This is the upper shell of a survey drone's pod, over batteries, wiring and petrol tanks. Measure from the wing's leading edge at the root, on the pod's middle plane, with x aft. The lower shell meets it on a line that runs level aft of x = 0 and falls 125 mm to the nose, 868 mm ahead. The wings butt against it 220 mm each side, with a 460 mm chord, and a tail ring at x = 605. Two batteries, together 200 x 154 mm in plan, lift out around x = -595, and tanks 203 mm long and 248 mm wide around x = 300. Wing-lock screws of 8 mm pass at x = 71 and 323, 203.5 mm each side. An aerial, a lead and a switch need 7 mm holes on the middle line at x = 87, 5 and -27. Rain and petrol reach it; 60 are needed a year.

Petrol rules out ABS, so the shell is PET, formed in a hollow tool that shapes its outer face, then trimmed on a router. It is widest along its lower edge and so draws straight out. The wall is 1.3 mm.

The front opening is about 670 mm long, and its sides run 22 mm above the lower edge. Batteries can then be lifted without tilting, but only narrow strips join nose and middle until the shell is bonded to the lower half. The rear opening is 336 x 277 mm. That leaves room for a ledge about 10 mm wide inside it and still passes the 248 mm tank.

Knob holes are 9 mm, for 0.5 mm of play round the 8 mm screws. Pairs of 2.4 mm holes beside both openings take the latches' screws. The shell stops 0.3 mm short of the wings and the tail ring.

CAD program (build123d, mm):

```python
"""Pod top. The wing's leading edge at the root lies at x = -177 and z = 431; x points aft and z up."""

import math
from bisect import bisect
from functools import cache
from itertools import accumulate
from build123d import *

WING_Z = 431
ROOT_Y = 220
ROOT_NOSE = -177
NOSE_X, NOSE_Z, TAIL_X = -1045, 306, 450
POD_WALL = 1.3
BOND, FILL = 0.1, 0.19          # how far the latches' seats stand off the skin: at the front opening, and at the rear one
SEAM, BUTT = 0.5, 0.3           # gap round hatches and covers, and at the end of a skin
POD = [(NOSE_X, 9, 314, 299, 9, 0, 0, 0), (-1038, 23, 327, 292, 23, 0, 0, 0), (-1020, 45, 351, 282, 45, 0, 0, 0), (-988, 71, 383, 271, 71, 0, 0, 0),
       (-920, 104, 434, 255, 104, 0, 0, 0), (-840, 126, 473, 243, 126, 0, 0, 0), (-745, 141, 499, 235, 141, 0, 0, 0), (-650, 148, 508, 231, 148, 0, 0, 0),
       (-530, 151, 505, 230, 151, 0, 0, 0), (-400, 152, 494, 230, 152, 0, 0, 0), (-290, 158, 488, 230, 151, 2, 2, 0.2), (-220, 180, 488, 230, 150, 6, 5, 0.6),
       (-181, 216, 489, 230, 150, 12, 11, 0.9), (-159, 250, 490, 230, 150, 20, 17, 1), (-110, 262, 492, 230, 150, 33, 24, 1), (-30, 262, 494, 230, 150, 39, 24, 1),
       (60, 262, 493, 231, 150, 35, 18, 1), (150, 262, 489, 236, 148, 25, 10, 1), (230, 262, 485, 248, 143, 11, 5, 1), (266, 254, 483, 255, 140, 5, 4.5, 1),
       (286, 216, 482, 260, 137, 4.5, 4.5, 0.9), (305, 172, 481, 265, 134, 4, 4, 0.6), (345, 134, 478, 277, 126, 2, 2, 0.2), (400, 114, 473, 296, 114, 0, 0, 0),
       (432, 101, 468, 311, 101, 0, 0, 0), (TAIL_X, 88, 461, 324, 88, 0, 0, 0), (465, 74, 454, 338, 74, 0, 0, 0)]
POD_SLOPE = math.degrees(math.atan2(WING_Z - NOSE_Z, ROOT_NOSE - NOSE_X))
CHINE = Pos(ROOT_NOSE, 0, WING_Z) * Rot(0, -POD_SLOPE, 0)           # the sloping part of the parting
HATCH_UP, HATCH_FRONT, HATCH_REAR = 22, (-722, 105), (-46, 420)     # over the chine; each end's place along it and its radius, which is drawn 1.6 times as large in front
HATCH = CHINE * Pos(0, 0, HATCH_UP)
REAR_HATCH = (10, 240, 345, 138, 120, 30)                           # from, knee, to, half width in front and behind, corner
LATCH_X, LATCH_Y = {"nose": -720, "rear": 324}, {"nose": 50, "rear": 95}
LATCH_BACK, LATCH_SCREW, LATCH_REACH, LATCH_PIN = 6, 5.5, 25, (-6, 4.5)     # its screws from the seam and from its middle; the loop's reach; the lever's pin
TAIL_RING = 428
KNOB_X = (-106, 146)
KNOB_Y = 203.5
ANTENNA_X = -90
SWITCH_X = -204
LEAD_X = -172
SIDES = {-1: "left", 1: "right"}
X, Y, Z = Vector(1, 0, 0), Vector(0, 1, 0), Vector(0, 0, 1)


def steady(rows, step):
    """Rows at even steps, on curves that pass through the given ones and never overshoot them."""
    runs = [math.hypot(b[0] - a[0], max(abs(v - u) for u, v in zip(a[1:4], b[1:4]))) for a, b in zip(rows, rows[1:])]
    rates = [[(v - u) / h for u, v in zip(a, b)] for a, b, h in zip(rows, rows[1:], runs)]
    slopes = [rates[0], *([2 * p * q / (p + q) if p * q > 0 else 0 for p, q in zip(a, b)] for a, b in zip(rates, rates[1:])), rates[-1]]
    out, count = [], round(sum(runs) / step)
    for i in range(count + 1):
        s, k = i * sum(runs) / count, 0
        while k < len(runs) - 1 and s > runs[k]:
            s, k = s - runs[k], k + 1
        t, h = s / runs[k], runs[k]
        out.append([(1 + 2 * t) * (1 - t) ** 2 * a + t * (1 - t) ** 2 * h * p + t * t * (3 - 2 * t) * b + t * t * (t - 1) * h * q
                    for a, b, p, q in zip(rows[k], rows[k + 1], slopes[k], slopes[k + 1])])
    return out


def spaced(line, count, first):
    """Points along a fine polyline, with its corners eased. The steps grow from the first."""
    run = [0, *accumulate((b - a).length for a, b in zip(line, line[1:]))]

    first = min(first, run[-1] / count)

    def spot(k):
        s = first * k + (run[-1] - first * count) * (k / count) ** 2
        i = bisect(run, s) - 1
        return line[i] + (line[i + 1] - line[i]) * ((s - run[i]) / (run[i + 1] - run[i]))
    return [line[0], *(sum((spot(k + e) for e in (-0.7, -0.35, 0, 0.35, 0.7)), Vector()) / 5 for k in range(1, count)), line[-1]]


def inset(grid, wall, up):
    """The same grid of points, moved inward square to the surface. The first and last rows stay flat."""
    def across(line, k):
        return line[min(k + 1, len(line) - 1)] - line[max(k - 1, 0)]
    normals = [[across(row, k).cross(across([r[k] for r in grid], i)).normalized() for k in range(len(row))] for i, row in enumerate(grid)]
    way = math.copysign(wall, normals[len(grid) // 2][len(grid[0]) // 2].dot(up))
    moved = [[p - n * way for p, n in zip(*pair)] for pair in zip(grid, normals)]
    for i in (0, -1):
        x = sum(p.X for p in moved[i]) / len(moved[i])
        moved[i] = [Vector(x, p.Y, p.Z) for p in moved[i]]
    return moved


def lofted(grid, down):
    """A solid under a grid of points: each row is a spline, closed beyond the parting."""
    wires = [Wire([Edge.make_spline(row, parameters=list(range(len(row)))), *Wire.make_polygon([row[-1], row[-1] + down, row[0] + down, row[0]], False).edges()]) for row in grid]
    return Solid.make_loft(wires)


def slab(x=(-3000, 3000), y=(-3000, 3000), z=(-3000, 3000)):
    """A block between limits."""
    x, y, z = sorted(x), sorted(y), sorted(z)
    return Solid.make_box(x[1] - x[0], y[1] - y[0], z[1] - z[0], Plane((x[0], y[0], z[0])))


def prism(points, y):
    """An outline in x and z, drawn out between two values of y."""
    return Solid.extrude(Face(Wire.make_polygon([(x, y[0], z) for x, z in points])), (0, y[1] - y[0], 0))


def chine(x):
    """Height of the pod's parting: it climbs from the nose to the wing, then runs level."""
    return WING_Z - (WING_Z - NOSE_Z) * max(ROOT_NOSE - x, 0) / (ROOT_NOSE - NOSE_X)


def pod_side(up):
    """All that lies above (1) or below (-1) the pod's parting."""
    return prism([(x, chine(x)) for x in (-1200, ROOT_NOSE, 600)] + [(x, WING_Z + 400 * up) for x in (600, -1200)], (-400, 400))


@cache
def pod_grid(up):
    grid, past = [], 3
    for x, wide, top, belly, body, above, below, flare in steady(POD, 26):
        high, wing = (top - chine(x), above) if up > 0 else (chine(x) - belly, below)
        reach = min(wide, 215) if up > 0 else min(wide, body)
        line = []
        for k in range(161):
            y = wide * math.cos(k * math.pi / 320)
            u = min(y / reach, 1)
            if up > 0:
                hump = (1 - flare) * (math.sqrt(1 - 0.94 * u * u) - math.sqrt(0.06)) / (1 - math.sqrt(0.06)) + flare * (1 - u ** 2.4) ** 2
            else:
                hump = ((1 - 0.97 * u ** 3.6) ** 0.42 - 0.03 ** 0.42) / (1 - 0.03 ** 0.42)
            line.append(Vector(x, y, chine(x) + up * ((wing + past) * (1 - (y / wide) ** 12) ** 0.5 + (high - wing) * hump - past)))
        half = spaced(line, 12 if up > 0 else 16, 6)
        grid.append(half + [Vector(p.X, -p.Y, p.Z) for p in half[-2::-1]])
    return grid


@cache
def pod_body(up, wall=0):
    """The pod's top (1) or belly (-1) as a solid; with a wall, the room inside it."""
    return lofted(inset(pod_grid(up), wall, Vector(0, 0, up)) if wall else pod_grid(up), Vector(0, 0, -up * (8 if wall else 5)))


def rod(d, a, b):
    a, b = Vector(a), Vector(b)
    return Solid.make_cylinder(d / 2, (b - a).length, Plane(a, z_dir=b - a))


def facing(origin, z_dir, x_dir=None):
    return Location(Plane(origin, x_dir=x_dir, z_dir=z_dir))


def drawn(face, place, depth):
    """A face in x and y, set on a plane and drawn out along its normal."""
    return Solid.extrude(face, (0, 0, depth)).moved(Location(place))


def across(solid, plane, keep):
    """The section of a solid on a plane, in that plane's coordinates, inside the face keep."""
    return max((solid.moved(Location(plane).inverse()) & keep).faces(), key=lambda f: f.area)


def built(solids, less=()):
    with BuildPart() as part:
        for solid in solids:
            add(solid)
        for solid in less:
            add(solid, mode=Mode.SUBTRACT)
    return part.part


@cache
def pod_spot(up, origin, toward):
    """Where a line from outside meets the pod, and the outward normal there."""
    face = max(pod_body(up).faces(), key=lambda f: f.area if f.geom_type != GeomType.PLANE and len(f.edges()) == 4 and abs(f.center().Y) < 1 and up * (f.center().Z - chine(f.center().X)) > 20 else 0)
    point, normal = min(face.find_intersection_points(Axis(origin, toward)), key=lambda hit: (hit[0] - Vector(origin)).length)
    return point, normal if normal.dot(Vector(toward)) < 0 else -normal


def on_top(x, y=0):
    return pod_spot(1, (x, y, 700), (0, 0, -1))


def hatch_outline(gap):
    """The nose hatch in plan on its seam: it runs out at the sides, between two arcs."""
    (front, r_front), (rear, r_rear), half = HATCH_FRONT, HATCH_REAR, 190
    tail = rear - r_rear + math.sqrt((r_rear + gap) ** 2 - half ** 2)
    bow = [(front + r_front + 1.6 * (r_front + gap) * -math.cos(a) + 0.6 * (r_front + gap), 1.6 * (r_front + gap) * math.sin(a)) for a in (-1.4, 0, 1.4)]
    return Face(Wire([Edge.make_three_point_arc(*bow), Edge.make_line(bow[2], (tail, half)),
                      Edge.make_three_point_arc((tail, half), (rear + gap, 0), (tail, -half)), Edge.make_line((tail, -half), bow[0])]))


def rear_hatch_outline(gap):
    start, knee, end, wide, narrow, radius = REAR_HATCH
    side = [(start - gap, wide + gap), (knee, wide + gap), (end + gap, narrow + gap)]
    face = Face(Wire.make_polygon([(x, -y) for x, y in side] + side[::-1]))
    return face.fillet_2d(radius + gap, face.vertices())


def top_holes():
    """Diameter, x and y of the holes for the wing knobs, the antenna and the leads."""
    return [(9, x, s * KNOB_Y) for x in KNOB_X for s in SIDES] + [(7, ANTENNA_X, 0), (7, LEAD_X, 0), (7, SWITCH_X, 0)]


def crown_seam(name, y):
    """Where the seam over the crown, at the nose hatch's rear end or the rear hatch's front end, crosses y: the point, the outward normal, and the way onto the hatch."""
    if name == "rear":
        return (*on_top(REAR_HATCH[0], y), X)
    centre = HATCH_REAR[0] - HATCH_REAR[1]
    over = (HATCH * Pos(centre + math.sqrt(HATCH_REAR[1] ** 2 - y ** 2), y, 200)).position
    return (*pod_spot(1, tuple(over), tuple(-axis_of(HATCH))), (HATCH * Pos(centre, 0, 200)).position - over)


def latch_spots(name):
    """The same for each latch of a hatch."""
    x, crown = LATCH_X[name], [crown_seam(name, s * LATCH_Y[name]) for s in SIDES]
    if name == "rear":
        _, knee, end, wide, narrow, _ = REAR_HATCH
        taper = (wide - narrow) / (end - knee)
        return crown + [(*on_top(x, s * (wide - taper * (x - knee))), Vector(-taper, -s, 0)) for s in SIDES]
    return [(*pod_spot(1, (x, 400 * s, chine(x) + HATCH_UP / math.cos(math.radians(POD_SLOPE))), (0, -s, 0)), axis_of(HATCH)) for s in SIDES] + crown


@cache
def latch_seats(name):
    """Where each latch and its keeper sit on the skin; their y points onto the hatch."""
    def seat(point, normal, onto):
        for _ in range(2):
            spot, normal = pod_spot(1, tuple(point + normal * 20), tuple(-normal))
        return facing(spot + normal * (BOND if name == "nose" else FILL), normal, onto.cross(normal))

    bases = [seat(point - normal.cross(onto.cross(normal)).normalized() * LATCH_BACK, normal, onto) for point, normal, onto in latch_spots(name)]
    return [(base, seat((base * Pos(0, LATCH_REACH, LATCH_PIN[1])).position, axis_of(base), axis_of(base, Y))) for base in bases]


def latch_screws(*names):
    return [base * Pos(k * LATCH_SCREW, 0, 0) for name in names for base, _ in latch_seats(name) for k in SIDES]


def bores(d, places):
    return [rod(d, (0, 0, 1), (0, 0, -8)).moved(place) for place in places]


def pod_skin(up, limit):
    return built([pod_body(up) & limit], [pod_body(up, POD_WALL)])


POD_LIMITS = dict(x=(-1200, TAIL_RING - BUTT), y=(-ROOT_Y + BUTT, ROOT_Y - BUTT))


@cache
def make_pod_top():
    with BuildPart() as top:
        add(pod_skin(1, pod_side(1) & slab(**POD_LIMITS)))
        add(drawn(hatch_outline(SEAM), HATCH, 250), mode=Mode.SUBTRACT)
        add(drawn(rear_hatch_outline(SEAM), Pos(0, 0, WING_Z + 4), 80), mode=Mode.SUBTRACT)
        add([rod(d, (x, y, WING_Z + 4), (x, y, 520)) for d, x, y in top_holes()] + bores(2.4, latch_screws("nose", "rear")), mode=Mode.SUBTRACT)
    return top.part


def axis_of(place, way=Z):
    return (place * Pos(way)).position - place.position


result = make_pod_top()
```
